Design the housing of a crane's worm gear slewing drive, 1,000 a year, for outdoor use at IP65. Measured back from the output face, it encloses a 433 mm toothed ring turning between 12 and 66 mm, locates a fixed ring of 339.92 mm diameter and 265 mm bore at 71 mm, and meets the frame at 108 mm; 23 M16 screws, 15° apart on 295 mm, pass through into the fixed ring, as do four M10 on the same circle, and a rubber lip of 223 mm radius runs on the front at 5 mm. The worm's axis lies 51 mm back and 240 mm off centre: its 69 mm thread enters endways, 88.9 mm bearings sit at ±105–135 mm, and caps at ±142 mm, each on four M12 screws at ±48 by ±23.5 mm, bring in up to 223 kN, while nothing may pass the output face. Three M6 grease nipples feed the worm and its bearings.

The worm's thrust enters at two small caps and must reach a wide base, so I cast the shape in ductile iron GJS-600 and machine only the seats. The mould parts through the worm's axis, where the shell is widest, with 1° draft each way.

The side wall is 12 mm thick and the back wall thickens toward the hub. The tube's ends swell into lobes of 65 mm radius, which give the M12 threads, 20 mm deep, their metal; each takes 223 / 4 = 56 kN. Beside the bearings only 4.5 mm of wall remains, the price of staying behind the output face.

A 72 mm bore lets the thread pass and widens to 88.9 mm at each end. A cored window, 176 x 30 mm with round ends, joins it to the gear room. The lip's land stands 1 mm above the rim, so water runs off. An O-ring groove in the fixed ring's seat keeps grease from the screw holes.

CAD program (FreeCAD, mm):

```python
"""Housing."""

import math
import FreeCAD as App
import Part
from FreeCAD import Vector

BORE = 265
BASE_Z = 108
PITCH = {5: 0.8, 6: 1, 10: 1.5, 12: 1.75, 16: 2}  # ISO metric coarse threads
DRILL_POINT = 140
CHAMFER = 1
CENTRES = 240
INNER_D = 340
INNER_BACK = 71
BASE_R = 147.5
BASE_HOLE = 17.5
BASE_ANGLES = range(15, 360, 15)
BASE_SCREW_ANGLES = (52.5, 142.5, 217.5, 307.5)  # they fit one way only
BASE_SCREW_SEAT = (11, 17, 18)
BASE_RING = (320, 3)
GROOVE_DEPTH, GROOVE_WIDTH = 0.8, 1.35  # in cords
SHELL_R, RIM_Z, SHELL_BACK, SHELL_ROUND = 230, 6, 71, 18
WORM_Z, TUBE_R, TUBE_END = 51, 49, 142
LOBE_R, LOBE_ANGLE, LOBE_FROM, LOBE_ROUND = 65, 30.5, 98, 4
BLEND = 6
WAIST_IN = 2  # between the bosses the tube lies so much nearer the ring
DRAFT = 1  # on the castings
SLOPE = math.tan(math.radians(DRAFT))
HUB_R, HUB_FOOT = 166, 100  # the back wall thickens toward the hub
LIP_SEAT_R, LIP_SEAT_Z = 226, 5  # the lip's land stands above the rim, so that water runs off
ROOM_R, ROOM_Z, ROOM_ROUND = 218, 67.5, 4
TUBE_BORE, SEAT_DEPTH = 72, 37  # the bore only lets the thread pass, and widens at each end for a bearing
WINDOW_L, WINDOW_W = 176, 30
CAP_SPOT = 2 * LOBE_R + 2  # spot face that clears each cap of the shell
BEARING_NIPPLE_X = 109
NIPPLE_SEATS = ((-BEARING_NIPPLE_X, LOBE_R - 2), (0, TUBE_R - WAIST_IN - 0.5), (BEARING_NIPPLE_X, LOBE_R - 2))  # along and off the worm's axis
NIPPLE_SPOT, NIPPLE_TAP = 12, (6, 8, 32)  # for DIN 71412 A, M6
CAP_T = 26
CAP_SCREWS = [(x, y) for x in (-48, 48) for y in (-23.5, 23.5)]
CAP_SCREW_TAP = (12, 20, 23)
BEARING_D = 88.9
NIPPLE_H = 10.5


def polar(radius, angle):
    return radius * math.cos(math.radians(angle)), radius * math.sin(math.radians(angle))


def circle_of(radius, angles, z):
    return [Vector(*polar(radius, angle), z) for angle in angles]


def tube_end(side):
    """The end face of the housing's worm tube: side 1 takes the motor."""
    turn = App.Rotation(Vector(0, -1, 0), Vector(0, 0, -side), Vector(side, 0, 0), "ZXY")
    return App.Placement(Vector(side * TUBE_END, CENTRES, WORM_Z), turn)


TUBE_NIPPLES = [App.Placement(Vector(x, CENTRES + r, WORM_Z), App.Rotation(Vector(1, 0, 0), -90)) for x, r in NIPPLE_SEATS]


def placed(shape, placement):
    return shape.transformed(placement.toMatrix())


def profile(corners):
    """Face in the XZ plane from corners (x, z, radius), where radius 0 is sharp."""
    points = [Vector(x, 0, z) for x, z, radius in corners]
    edges, touches = [], []
    for i, (x, z, radius) in enumerate(corners):
        corner = points[i]
        start = end = corner
        if radius:
            back = (points[i - 1] - corner).normalize()
            ahead = (points[(i + 1) % len(points)] - corner).normalize()
            half = back.getAngle(ahead) / 2
            start = corner + back * (radius / math.tan(half))
            end = corner + ahead * (radius / math.tan(half))
            middle = corner + (back + ahead).normalize() * (radius / math.sin(half) - radius)
            edges.append(Part.Arc(start, middle, end).toShape())
        touches.append((start, end))
    for i, (start, end) in enumerate(touches):
        edges.append(Part.LineSegment(touches[i - 1][1], start).toShape())
    return Part.Face(Part.Wire(Part.sortEdges(edges)[0]))


def tapped_hole(thread, depth, drilled):
    """What drill and tap take away, down from z = 0."""
    core = (thread - PITCH[thread]) / 2
    point = core / math.tan(math.radians(DRILL_POINT / 2))
    section = profile([(0, 0, 0), (0, -drilled - point, 0), (core, -drilled, 0), (core, -depth, 0),
                       (thread / 2, -depth, 0), (thread / 2, 0, 0)])
    return section.revolve(Vector(0, 0, 0), Vector(0, 0, 1), 360)


def lozenge():
    """Outline of the caps and their bosses: two lobes whose flanks are tangent to the tube."""
    touch = LOBE_ANGLE + math.degrees(math.acos(TUBE_R / LOBE_R))
    # the rounds between lobe and flank have their centres at this angle
    corner = touch - math.degrees(math.acos((TUBE_R - LOBE_ROUND) / (LOBE_R - LOBE_ROUND)))

    def on_round(centre_angle, angle):
        return Vector(*polar(LOBE_R - LOBE_ROUND, centre_angle)) + Vector(*polar(LOBE_ROUND, angle))

    edges = []
    for turn in (0, 180):
        a, b = turn + corner, turn + touch
        c, d = turn + 180 - touch, turn + 180 - corner
        edges += [
            Part.Arc(Vector(*polar(LOBE_R, turn - corner)), Vector(*polar(LOBE_R, turn)), Vector(*polar(LOBE_R, a))),
            Part.Arc(Vector(*polar(LOBE_R, a)), on_round(a, (a + b) / 2), on_round(a, b)),
            Part.LineSegment(on_round(a, b), Vector(*polar(TUBE_R, b))),
            Part.Arc(Vector(*polar(TUBE_R, b)), Vector(*polar(TUBE_R, turn + 90)), Vector(*polar(TUBE_R, c))),
            Part.LineSegment(Vector(*polar(TUBE_R, c)), on_round(d, c)),
            Part.Arc(on_round(d, c), on_round(d, (c + d) / 2), Vector(*polar(LOBE_R, d))),
        ]
    return Part.Face(Part.Wire([e.toShape() for e in edges]))


def housing_body():
    """The housing's cast outside."""
    front = RIM_Z - 3 * BLEND
    section = profile([(0, front, 0), (SHELL_R - SLOPE * (WORM_Z - front), front, 0), (SHELL_R, WORM_Z, SHELL_R / 2),
                       (SHELL_R - SLOPE * (SHELL_BACK - WORM_Z), SHELL_BACK, SHELL_ROUND),
                       (HUB_R + 1, HUB_FOOT, BLEND), (HUB_R, BASE_Z, 0), (0, BASE_Z, 0)])
    shell = section.revolve(Vector(0, 0, 0), Vector(0, 0, 1), 360)

    bar = lozenge().extrude(Vector(0, 0, 2 * SHELL_R)).translated(Vector(0, 0, -TUBE_END - SHELL_R))
    bar = placed(bar, tube_end(1))
    body = bar.fuse(shell)
    seams = []  # where the skins of bar and shell meet
    for e in body.Edges:
        middle = Part.Vertex(e.valueAt((e.FirstParameter + e.LastParameter) / 2))
        if all(s.Shells[0].distToShape(middle)[0] < 0.001 for s in (bar, shell)):
            seams.append(e)
    body = body.makeFillet(BLEND, seams)

    reach = 2 * SHELL_R
    body = body.common(Part.makeBox(2 * TUBE_END, 2 * reach, 2 * reach, Vector(-TUBE_END, -reach, -reach)))
    body = body.fuse(shell)
    body = body.common(Part.makeBox(2 * reach, 2 * reach, reach, Vector(-reach, -reach, RIM_Z)))
    # the tube stands in front of the rim
    tube = placed(lozenge().extrude(Vector(0, 0, -2 * TUBE_END)), tube_end(1))
    body = body.fuse(tube)
    land = RIM_Z - LIP_SEAT_Z
    body = body.fuse(Part.makeCone(LIP_SEAT_R - land, LIP_SEAT_R, land, Vector(0, 0, LIP_SEAT_Z))).removeSplitter()

    # Between the bosses the outer lobe gives way to the plain tube.
    middle, lobe = Vector(0, CENTRES - WAIST_IN, WORM_Z), LOBE_R + WAIST_IN
    top, lip = lobe + BLEND, LOBE_FROM + 3 * BLEND
    half = [(LOBE_FROM - 1, -TUBE_R, BLEND), (LOBE_FROM + 1, -lobe, BLEND), (lip, -lobe - 1, 0), (lip, -top, 0)]
    waist = profile(half + [(-x, z, radius) for x, z, radius in reversed(half)]).translated(middle)
    return body.cut(waist.revolve(middle, Vector(1, 0, 0), 180))


def window():
    """The cored opening between gear room and tube, whose ends are round and blunt."""
    r = WINDOW_W / 2
    x = WINDOW_L / 2 - r
    low, high = WORM_Z - r, WORM_Z + r
    edges = [
        Part.LineSegment(Vector(-x, CENTRES, low), Vector(x, CENTRES, low)),
        Part.Arc(Vector(x, CENTRES, low), Vector(x + r, CENTRES, WORM_Z), Vector(x, CENTRES, high)),
        Part.LineSegment(Vector(x, CENTRES, high), Vector(-x, CENTRES, high)),
        Part.Arc(Vector(-x, CENTRES, high), Vector(-x - r, CENTRES, WORM_Z), Vector(-x, CENTRES, low)),
    ]
    return Part.Face(Part.Wire([e.toShape() for e in edges])).extrude(Vector(0, -TUBE_R, 0))


housing = housing_body()

# lip seat, gear room, register and bore
groove_r, groove_w = sum(BASE_RING) / 2, GROOVE_WIDTH * BASE_RING[1]
groove_z = INNER_BACK + GROOVE_DEPTH * BASE_RING[1]
room = profile([(0, 0, 0), (LIP_SEAT_R, 0, 0), (LIP_SEAT_R, LIP_SEAT_Z, 0), (ROOM_R, LIP_SEAT_Z, 0),
                (ROOM_R, ROOM_Z, ROOM_ROUND), (INNER_D / 2, ROOM_Z, 0), (INNER_D / 2, INNER_BACK, 0),
                (groove_r + groove_w / 2, INNER_BACK, 0), (groove_r + groove_w / 2, groove_z, 0),
                (groove_r - groove_w / 2, groove_z, 0), (groove_r - groove_w / 2, INNER_BACK, 0),
                (BORE / 2, INNER_BACK, 0), (BORE / 2, BASE_Z, 0), (0, BASE_Z, 0)])
housing = housing.cut(room.revolve(Vector(0, 0, 0), Vector(0, 0, 1), 360))
housing = housing.cut(window())
housing = housing.cut(Part.makeCylinder(TUBE_BORE / 2, 2 * TUBE_END, Vector(-TUBE_END, CENTRES, WORM_Z), Vector(1, 0, 0)))

end_tools = [
    Part.makeCylinder(CAP_SPOT / 2, CAP_T),
    Part.makeCylinder(BEARING_D / 2, SEAT_DEPTH, Vector(0, 0, -SEAT_DEPTH)),
    Part.makeCone(BEARING_D / 2, BEARING_D / 2 + CHAMFER, CHAMFER, Vector(0, 0, -CHAMFER)),  # leads the O-ring in
]
end_tools += [tapped_hole(*CAP_SCREW_TAP).translated(Vector(x, y, 0)) for x, y in CAP_SCREWS]
for side in (1, -1):
    for tool in end_tools:
        housing = housing.cut(placed(tool, tube_end(side)))

for seat in TUBE_NIPPLES:
    housing = housing.cut(placed(Part.makeCylinder(NIPPLE_SPOT / 2, NIPPLE_H), seat))
    housing = housing.cut(placed(tapped_hole(*NIPPLE_TAP), seat))

for p in circle_of(BASE_R, BASE_ANGLES, 0):
    housing = housing.cut(Part.makeCylinder(BASE_HOLE / 2, BASE_Z, p))
hole, counterbore, depth = BASE_SCREW_SEAT
for p in circle_of(BASE_R, BASE_SCREW_ANGLES, 0):
    housing = housing.cut(Part.makeCylinder(hole / 2, BASE_Z, p))
    housing = housing.cut(Part.makeCylinder(counterbore / 2, depth, p + Vector(0, 0, BASE_Z - depth)))

result = housing.removeSplitter()
Part.show(result)
```
